Two track frames of a 6 t crawler carrier are tied together at the front by one beam, which also carries the front of the deck. The frames' inner walls face each other 1,330 mm apart and are 246 mm high; the beam is welded between them. On top stand two posts, centred 480 mm either side of the middle, each 100 mm across the machine and 200 mm along it. Four flat sills, 80 mm wide, are welded underneath at 140 and 420 mm either side. With the load set down at the front each post brings 32 kN, and the ground answers at the track's centre, 800 mm from the middle. It works in wet rock, and 60 are built yearly.

The ground's reaction acts 320 mm outside each post, so the beam between the posts bends with 32 × 0.32 = 10.2 kN m. Uneven floor also twists it, which speaks for a closed section. I take S355 hollow section, 200 × 160 × 8, sawn square to 1,330 mm.

Its section modulus is about 273,000 mm³, so the bending stress is some 37 MPa. That leaves plenty for shocks and for one track riding up on a ledge.

The 200 mm width matches the posts, whose front and rear walls then stand directly over the beam's upright walls and don't dent its top. At 160 mm high it leaves room on the 246 mm frame walls for a weld all round.

The frames close both ends, so a 10 mm hole in the middle of the underside vents the tube during welding and drains it afterwards.

CAD program (build123d, mm):

```python
"""Front cross beam."""

from build123d import *

GAUGE = 1600
VENT = 8
NUT_HOLE = 13
NUT_SINK = 16
BEAM_W = 260
BEAM_T = 10
INNER_T = 15
BEAM_IN = BEAM_W - 2 * BEAM_T
INNER_FACE = -BEAM_IN / 2 - INNER_T
CROSS_WS = (200, 150)
CROSS_H = 160
CROSS_WALL = 8
ALONG_Y = (90, 0, 0)


def hollow_section(w, h, wall, length, top=(), bottom=(), across=()):
    """A rectangular tube along x, with holes (x, y, d) in its top or bottom wall and (x, d) across both sides; those for rivet nuts are countersunk."""
    with BuildPart() as tube:
        with BuildSketch(Plane.YZ):
            RectangleRounded(w, h, 1.5 * wall)
            RectangleRounded(w - 2 * wall, h - 2 * wall, 0.5 * wall, mode=Mode.SUBTRACT)
        extrude(amount=length / 2, both=True)
        for z, holes in ((h / 2, top), (-h / 2, bottom)):
            for d in {hole[2] for hole in holes}:
                with Locations(*[Plane((x, y, z), z_dir=(0, 0, z)) for x, y, size in holes if size == d]):
                    if d == NUT_HOLE:
                        CounterSinkHole(d / 2, NUT_SINK / 2, 1.5 * wall, 90)
                    else:
                        Hole(d / 2, 1.5 * wall)
        for x, d in across:
            with Locations((x, 0, 0)):
                Cylinder(d / 2, 2 * w, rotation=ALONG_Y, mode=Mode.SUBTRACT)
    return tube.part


w = CROSS_WS[0]
tapped = ()

result = hollow_section(w, CROSS_H, CROSS_WALL, GAUGE + 2 * INNER_FACE, top=[(y, 0, 8) for y in tapped], bottom=[(0, 0, VENT + 2)])
```
